Design the piece that carries two angled M23 receptacles on the side of a motor and leads their wires inside. The datum is the centre of the wire window in the motor's flat side.

The window is a slot 27 mm long and 9 mm wide. The flat is 35 mm across, in the window's long direction, with at least 5 mm of free side below each edge. Four blind M2.5 threads, 4.7 mm deep, lie at ±12.5 mm along the slot and ±9.5 mm across it.

The receptacles sit at ±15 mm along the slot. Each has a 25 mm square flange, four M2.5 screws on a 19.8 mm square, an O-ring of 11 mm bore and 1.5 mm cord in its foot, and an insulating bush Ø11 × 7.5 under it. A flat gasket 1.5 mm thick seals the window. It must keep out water jets and earth both receptacles to the motor. Quantity: 200 a year.

The wires come out of one slot and must spread to two sockets 30 mm apart. An inner pocket, 29 × 9 mm and 7 mm deep, meets two round ports from outside, so the wires shift sideways within an 11 mm thickness. The pocket's rim in the floor of each port lies bare inside the bush, where the wires bend over it. Left sharp, it could cut their insulation, so it is broken by 0.5 mm with a small chamfer cutter, let in through the port.

The block is 55 × 26 mm, just enough for two 25 mm flanges with 5 mm between them. It is milled from 6061-T6. Both joint faces and the screw seats stay free of paint, so that metal meets metal for earth.

The gasket lies in a 1.2 mm recess and is squeezed by 0.3 mm before the faces touch. The base's own screws sink into Ø5.3 counterbores under the receptacle flanges, outside the O-rings, so they need no seals. The room there is tight: under 0.2 mm to the free ring. Two lips reach 5 mm down the sides of the motor's flat, with 0.2 mm of play each, and line the base up.

The part in CadQuery (millimetres):

```python
"""Connector base."""

import cadquery as cq

DRILL_POINT = 0.3  # length of a 118 degree point over its diameter

MOTOR_FLAT = 17.5  # half the width of the motor's flat
SOCKET_Z = 15
WINDOW_W = 9
BASE_SCREW_Y, BASE_SCREW_Z = 9.5, 12.5  # their counterbores lie under the receptacles' flanges, outside the O-rings
BASE_T, BASE_W, BASE_H = 11, 26, 55
LIP_L, LIP_Z, LIP_TIP = 5, MOTOR_FLAT + 0.2, 1  # two lips with 45 degree backs straddle the housing
SOCKET_HOLE_PITCH = 19.8
BASE_POCKET_H = 29
GASKET_BAND = 2.3
GASKET_RECESS = 1.2
BASE_POCKETS = ((BASE_POCKET_H + 2 * GASKET_BAND + 0.4, WINDOW_W + 2 * GASKET_BAND + 0.4, GASKET_RECESS), (BASE_POCKET_H, WINDOW_W, 7))  # height, width, depth
BUSH_D = 11
BUSH_BORE = 9.4
RIM_BREAK = 0.5  # off the pocket's rim in each port's floor, where the wires bend over it
BUSH_L = 7.5
BUSH_PLAY = 0.2
PORT_DEPTH = BUSH_L + BUSH_PLAY
SOCKET_HOLES = [(sy * SOCKET_HOLE_PITCH / 2, sz * SOCKET_HOLE_PITCH / 2) for sy in (1, -1) for sz in (1, -1)]
TAP_D, TAP_DEPTH, TAP_PITCH = 2.5, 5.3, 0.45
TAP_DRILL_D = TAP_D - TAP_PITCH
TAP_DRILL_DEPTH = TAP_DEPTH + 1.6 * TAP_PITCH

# what the break takes off in one port: a 45 degree cone round the pocket's end, as far as it lies bare in the bush
rim = cq.Workplane(
    obj=cq.Solid.makeCone(
        WINDOW_W / 2 - RIM_BREAK,
        WINDOW_W / 2 + RIM_BREAK,
        2 * RIM_BREAK,
        pnt=cq.Vector(BASE_T - PORT_DEPTH - 2 * RIM_BREAK, 0, (BASE_POCKET_H - WINDOW_W) / 2),
        dir=cq.Vector(1, 0, 0),
    )
).intersect(cq.Workplane("YZ").center(0, SOCKET_Z).circle(BUSH_BORE / 2).extrude(BASE_T))

lip = (
    cq.Workplane("XZ")
    .polyline([(0, LIP_Z), (0, LIP_Z + LIP_TIP + LIP_L), (-LIP_L, LIP_Z + LIP_TIP), (-LIP_L, LIP_Z)])
    .close()
    .extrude(BASE_W / 2, both=True)
)

base = (
    cq.Workplane("XY")
    .box(BASE_T, BASE_W, BASE_H)
    .translate((BASE_T / 2, 0, 0))
    .union(lip)
    .union(lip.mirror("XY"))
)
for high, wide, depth in BASE_POCKETS:
    base = base.cut(cq.Workplane("YZ").slot2D(high, wide, 90).extrude(depth))

# screw holes and ports, from the outer face
face = cq.Workplane("YZ", origin=(BASE_T, 0, 0))
base = (
    base.copyWorkplane(face)
    .rarray(2 * BASE_SCREW_Y, 2 * BASE_SCREW_Z, 2, 2)
    .cboreHole(2.9, 5.3, 5, depth=BASE_T)
    .copyWorkplane(face)
    .pushPoints([(0, SOCKET_Z), (0, -SOCKET_Z)])
    .circle((BUSH_D + BUSH_PLAY) / 2)
    .cutBlind(-PORT_DEPTH)
)

# tapped holes for the sockets
tap = (
    cq.Workplane("XZ")
    .polyline([
        (0, 0),
        (TAP_D / 2, 0),
        (TAP_D / 2, -TAP_DEPTH),
        (TAP_DRILL_D / 2, -TAP_DEPTH),
        (TAP_DRILL_D / 2, -TAP_DRILL_DEPTH),
        (0, -TAP_DRILL_DEPTH - DRILL_POINT * TAP_DRILL_D),
    ])
    .close()
    .revolve(360, (0, 0, 0), (0, 1, 0))
    .val()
)
taps = face.pushPoints(
    [(y, sz * SOCKET_Z + z) for sz in (1, -1) for y, z in SOCKET_HOLES]
).eachpoint(lambda loc: tap.moved(loc), useLocalCoordinates=True)

result = base.cut(taps).cut(rim).cut(rim.rotate((0, 0, 0), (1, 0, 0), 180))
```
